Design the front half of a two-port RJ45 coupler's body. It fits from behind, without tools, into a 14.8 x 19.3 mm hole in 1.5 to 2 mm sheet, and shows a 14.5 x 16 mm face. Datum: middle of the face's lower edge, y back, z up.

- Plug to IEC 60603-7, tab down, body from z 3.3.
- Comb: 12.1 wide, z 11.35 to 14.78, y 1.15 to 4; middle 8.8 down to z 10.3.
- Contact holder: 12.1 wide, z 11.35 to 14.8, from y 4.2; rear end, 10 wide, down to z 8.3; lifts with 12 N. Its eight contacts, a row 8.6 wide, reach forward to y 2.2 and down to z 8.4, into the way of the plug's blades.
- Board: 13.8 square, 1.6 thick, front at y 16.2, centre z 7.25, sides waisted to 11.2 over 6.3. The rear port's contact tails stand 0.8 out of its front, at z 3 and 5.
- Rear half: from y 17.6. Its side tabs, 7.7 high and 14.9 apart inside, reach 3.9 forward; windows 6.1 high start at y 19.6.

Cords pull 50 N. UL 94 V-0; 1,000,000 a year.

The panel and the rear half both call for springs, so I mould them in tough V-0 polycarbonate. It is drawn along y; cores from both ends meet at the plug's catches, and slides free the panel latch and ledge.

A fixed ledge takes the hole's lower edge and a hooked arm the upper. Both stand 2.1 mm before the ears that bear on the sheet, enough for 2 mm. The arm is 9.8 mm wide and 1.05 mm thick. Its hook dips 1.08 mm, 8.2 mm from the root: 1.5 x 1.05 x 1.08 / 8.2² = 2.5% strain.

For the rear half, slits free a strip of each side wall, 5.7 mm high and 1.17 mm thick. Its 0.6 mm barb springs into the window, and the board's waist leaves it room to bend. Rails at z 11.3 carry comb and holder, and the roof takes the 12 N. Crush pips on the board's seats take up its thickness.

The model, in FreeCAD:

```python
"""Front housing."""

import FreeCAD as App
import Part
from FreeCAD import Vector
from math import radians, tan

NOSE_W, NOSE_H, EDGE_R, FACE_R = 14.5, 16, 0.3, 0.15  # keystone face
LENGTH, SEAM = 34, 17.6
DROP = 1.5  # the rear nose lies this much lower
MID_Y, MID_Z = LENGTH / 2, (NOSE_H - DROP) / 2  # the rear port is the front one turned half round here
DRAFT, PLAY, SNUG = 0.5, 0.1, 0.02
SLOPE = tan(radians(DRAFT))
BAND_W, EAR_H, RAMP_L = 17.4, 1.9, 4.2
FRONT_EAR = 9.9
TAB_H, TAB_L = 7.7, 3.9
NOTCH_H = 6.1
NOTCH_END = 14.4
LATCH_W, LATCH_T, LATCH_ROOT, ROOT_R = 9.8, 1.05, 16, 0.6
HOOK_TIP, HOOK_Y, HOOK_H, TIP_T, HOOK_LAND = 4.8, 7.8, 0.9, 0.35, 0.5
LATCH_TOP, HOOK_TIP_Z = 19.4, 18.1
PAD_Y, PAD_H, PAD_RAMP, PAD_TOE = 9.2, 0.6, 0.9, 0.15  # the roof rises under the latch
LEDGE_Y, LEDGE_H, LEDGE_LAND = 5.4, 1.4, 0.8
PORT_W, PORT_H, PORT_Z, PORT_Y, LEAD_IN = 11.9, 6.85, 3.3, 6, 0.3  # the drafted port has these sizes at PORT_Y
SLOT_W, NECK_W = 6.3, 4.06
FLOOR, CATCH_Z = 1.05, 1.85  # the floor rises to a full wall at the catches, and they with it
NECK_Z, NECK_RAMP = 0.3, 2.1  # the neck's floor falls away under the plug's tab, so that its shoulders spring fully behind the catches
CATCH_Y, STOP_Y, STOP_Z, STOP_GAP = 2.4, 8.5, 5.7, 7
WALL, POCKET_X, POCKET_Y, POCKET_W, POCKET_H = 1.3, 5.2, 4, 1.6, 1
WELL_W, WELL_Z, BAY_W, RAIL_Z, BAY_TOP = 9, 9.5, 12.2, 11.3, 14.8
FACE_WALL = 1.15  # before the comb
ROOM_Y = STOP_Y + WALL
ARM_H, ARM_TIP, ARM_NOSE, BARB_H, BARB_LAND = 5.7, 21.6, 0.8, 0.6, 0.4
RAKE = tan(radians(3))  # of barb and window edge: a pull draws the barb further in
BARB_ROOM = 0.15  # the barb passes the window's edge by this when the rims meet
ARM_ROOT, BARB_Y = SEAM - TAB_L, LENGTH - NOTCH_END + BARB_ROOM + BARB_H * RAKE
ARM_FACE = NOSE_W / 2 + BARB_Y * SLOPE
BOARD_W = 13.8
BOARD_H = 13.8
BOARD_T = 1.6
PIP_X, PIP_Z, PIP_D, PIP_CRUSH = 6.55, 5, 0.6, 0.04  # crush pips on its seats give way to a thick board
BOARD_Y = MID_Y - BOARD_T / 2


def block(width, z0, z1, wide_end, narrow_end, at=None, radius=0):
    """A block along y with draft, which has these sizes at y = at (its narrow end if left out)."""
    grow = SLOPE * abs(wide_end - (narrow_end if at is None else at))
    shrink = SLOPE * abs(wide_end - narrow_end)
    (y0, g0), (y1, g1) = sorted([(wide_end, grow), (narrow_end, grow - shrink)])
    x = width / 2
    if not radius:
        return Part.makeWedge(-x - g0, y0, z0 - g0, z0 - g1, -x - g1,
                              x + g0, y1, z1 + g0, z1 + g1, x + g1)
    inset = radius - grow  # the axes of the corner cones lie this far in
    axis_x, low, high = x - inset, z0 + inset, z1 - inset
    across = Part.makeWedge(-x - g0, y0, low, low, -x - g1,
                            x + g0, y1, high, high, x + g1)
    upright = Part.makeWedge(-axis_x, y0, z0 - g0, z0 - g1, -axis_x,
                             axis_x, y1, z1 + g0, z1 + g1, axis_x)
    corners = [
        Part.makeCone(inset + g0, inset + g1, y1 - y0, Vector(cx, y0, cz), Vector(0, 1, 0))
        for cx in (-axis_x, axis_x) for cz in (low, high)
    ]
    return across.multiFuse([upright, *corners]).removeSplitter()


def prism(points, width):
    """A prism across x, centred, with this outline in y and z."""
    outline = [Vector(-width / 2, y, z) for y, z in points]
    return Part.Face(Part.makePolygon([*outline, outline[0]])).extrude(Vector(width, 0, 0))


def about_middle(height):
    """The lower and upper z of what is centred between the two noses."""
    return MID_Z - height / 2, MID_Z + height / 2


def port():
    """The room for the plug: a stepped mouth as deep as the catches, the body's room, and the nose's between two stops."""
    ceiling = PORT_Z + PORT_H
    return block(PORT_W, PORT_Z, ceiling, 0, STOP_Y, at=PORT_Y).multiFuse([
        block(SLOT_W, CATCH_Z, ceiling, 0, CATCH_Y, at=PORT_Y),
        block(NECK_W, FLOOR, ceiling, 0, CATCH_Y, at=PORT_Y),
        block(PORT_W, STOP_Z, ceiling, STOP_Y, ROOM_Y, at=PORT_Y),
        block(STOP_GAP, PORT_Z, ceiling, STOP_Y, ROOM_Y, at=PORT_Y),
    ]).removeSplitter()


def front_face(body):
    """The face that lies foremost."""
    return min(body.Faces, key=lambda face: face.CenterOfMass.y)


def shell(seam, ear, waist_y, waist_h, waist_end):
    """The nose with its port, and its half of the band with four ears round a waist that is open toward the face."""
    low, high = about_middle(waist_h)
    opening, foot = (waist_end - waist_y) * SLOPE, -DROP - seam * SLOPE
    waist = prism([(ear, EAR_H), (waist_y, low - opening), (waist_end, low),
                   (waist_end, high), (waist_y, high + opening), (ear, NOSE_H - EAR_H)], 2 * BAND_W)
    # ramp to the other nose's level
    ramp = prism([(ear, -ear * SLOPE), (ear, foot), (ear + RAMP_L, foot)], 2 * BAND_W)
    body = (
        block(BAND_W, foot, NOSE_H + seam * SLOPE, seam, ear, at=seam, radius=EDGE_R)
        .cut(waist)
        .cut(ramp)
        .fuse(block(NOSE_W, 0, NOSE_H, seam, 0, radius=EDGE_R))
        .removeSplitter()
        .cut(port())
        .removeSplitter()
    )
    face = front_face(body)
    mouth = [wire for wire in face.Wires if not wire.isSame(face.OuterWire)][0]
    body = body.makeChamfer(LEAD_IN, mouth.Edges)
    corner = EDGE_R - seam * SLOPE  # the draft leaves this radius at the face, and the rounding stays within it
    body = body.makeFillet(min(FACE_R, 0.98 * corner), front_face(body).OuterWire.Edges)
    # the neck's sloping floor
    neck = prism([(0, NECK_Z), (NECK_RAMP, FLOOR), (0, FLOOR)], NECK_W)
    return body.cut(neck)


def inside(seam):
    """The rooms that open toward the joint."""
    (foot, head), (low, high) = about_middle(BOARD_H + 2 * PLAY), about_middle(NOTCH_H - 2 * PLAY)
    rooms = [
        block(SLOT_W, FLOOR, PORT_Z + LEAD_IN, seam, CATCH_Y),  # for the plug's latch
        block(WELL_W, WELL_Z, RAIL_Z + WALL, seam, FACE_WALL),  # for the contacts, between two rails
        block(BAY_W, RAIL_Z, BAY_TOP, seam, FACE_WALL, at=CATCH_Y, radius=EDGE_R),  # for the holder's runners
        block(BAY_W, FLOOR, RAIL_Z + WALL, seam, ROOM_Y, at=CATCH_Y, radius=EDGE_R),  # for its apron, and the other port's tails
    ]
    pocket = block(POCKET_W, FLOOR, FLOOR + POCKET_H, ROOM_Y, POCKET_Y, at=CATCH_Y, radius=EDGE_R)
    for x in (-POCKET_X, POCKET_X):  # keep the walls under the port even
        rooms.append(pocket.translated(Vector(x, 0, 0)))
    for z0, z1 in ((foot, low), (high, head)):  # seats for the board's corners
        rooms.append(block(BOARD_W + 2 * PLAY, z0, z1, seam, BOARD_Y - PLAY))
    pips = [
        Part.makeCone(PIP_D / 2, PIP_D / 4, PLAY + PIP_CRUSH, Vector(x, BOARD_Y - PLAY, z), Vector(0, 1, 0))
        for x in (-PIP_X, PIP_X) for z in (MID_Z - PIP_Z, MID_Z + PIP_Z)
    ]
    return rooms[0].multiFuse(rooms[1:]).removeSplitter().cut(pips)


def arm_slits():
    """The slits that free the hook arms; the rear housing's tabs cover them."""
    (low, high), (arm_low, arm_high) = about_middle(TAB_H), about_middle(ARM_H)
    return [block(BAND_W, z0, z1, ARM_TIP, ARM_ROOT, at=SEAM) for z0, z1 in ((low, arm_low), (arm_high, high))]


def latch_bounds():
    """The drafted width of latch and ledge."""
    return block(LATCH_W, -NOSE_H, 2 * NOSE_H, SEAM, 0, at=HOOK_Y)


def latch_and_ledge():
    """The panel catches: a hooked cantilever over the nose, and a fixed ledge under it."""
    roof = lambda y: NOSE_H + y * SLOPE
    top = lambda y: LATCH_TOP - (y - HOOK_Y) * SLOPE
    crest = LATCH_TOP + HOOK_H
    post = [(EDGE_R, NOSE_H), (EDGE_R, NOSE_H - PAD_H), (SEAM, NOSE_H - PAD_H), (SEAM, top(SEAM))]
    hook = [(HOOK_Y, LATCH_TOP), (HOOK_Y, crest), (HOOK_Y - HOOK_LAND, crest - HOOK_LAND * SLOPE), (HOOK_TIP, HOOK_TIP_Z + TIP_T)]
    arm = [(HOOK_TIP, HOOK_TIP_Z), *[(y, top(y) - LATCH_T) for y in (HOOK_Y, LATCH_ROOT)]]
    pad = [(y, roof(y) + rise) for y, rise in ((LATCH_ROOT, PAD_H), (PAD_Y + PAD_RAMP, PAD_H), (PAD_Y, PAD_TOE))]
    latch = prism([*post, *hook, *arm, *pad], 2 * LATCH_W)
    root = App.BoundBox(-1, LATCH_ROOT - PLAY, NOSE_H + PLAY, 1, SEAM + PLAY, LATCH_TOP + PLAY)
    latch = latch.makeFillet(ROOT_R, [edge for edge in latch.Edges if root.isInside(edge.CenterOfMass)])
    ledge = prism([(LEDGE_Y, 0), (HOOK_Y - LEDGE_LAND, -LEDGE_H), (HOOK_Y, -LEDGE_H - LEDGE_LAND * SLOPE), (HOOK_Y, 0)], 2 * LATCH_W)
    return latch.fuse(ledge).common(latch_bounds())


inner = lambda y: BAY_W / 2 + (y - CATCH_Y) * SLOPE
outline = [
    Vector(x, y, MID_Z - ARM_H / 2 - PLAY)
    for x, y in [(inner(SEAM), SEAM), (NOSE_W / 2 + SEAM * SLOPE, SEAM), (ARM_FACE, BARB_Y), (ARM_FACE + BARB_H, BARB_Y - BARB_H * RAKE),
                 (ARM_FACE + BARB_H - BARB_LAND * SLOPE, BARB_Y + BARB_LAND), (inner(ARM_TIP) + ARM_NOSE, ARM_TIP), (inner(ARM_TIP), ARM_TIP)]
]
hook_arm = Part.Face(Part.makePolygon([*outline, outline[0]])).extrude(Vector(0, 0, ARM_H + 2 * PLAY))
part = (
    shell(SEAM, FRONT_EAR, ARM_ROOT - PLAY, TAB_H + 2 * SNUG, SEAM)
    .fuse(latch_and_ledge())
    .fuse(hook_arm)
    .fuse(hook_arm.mirror(Vector(0, 0, 0), Vector(1, 0, 0)))
    .removeSplitter()
    .cut(inside(SEAM))
)
for slit in arm_slits():
    part = part.cut(slit)

result = part.removeSplitter()
Part.show(result)
```
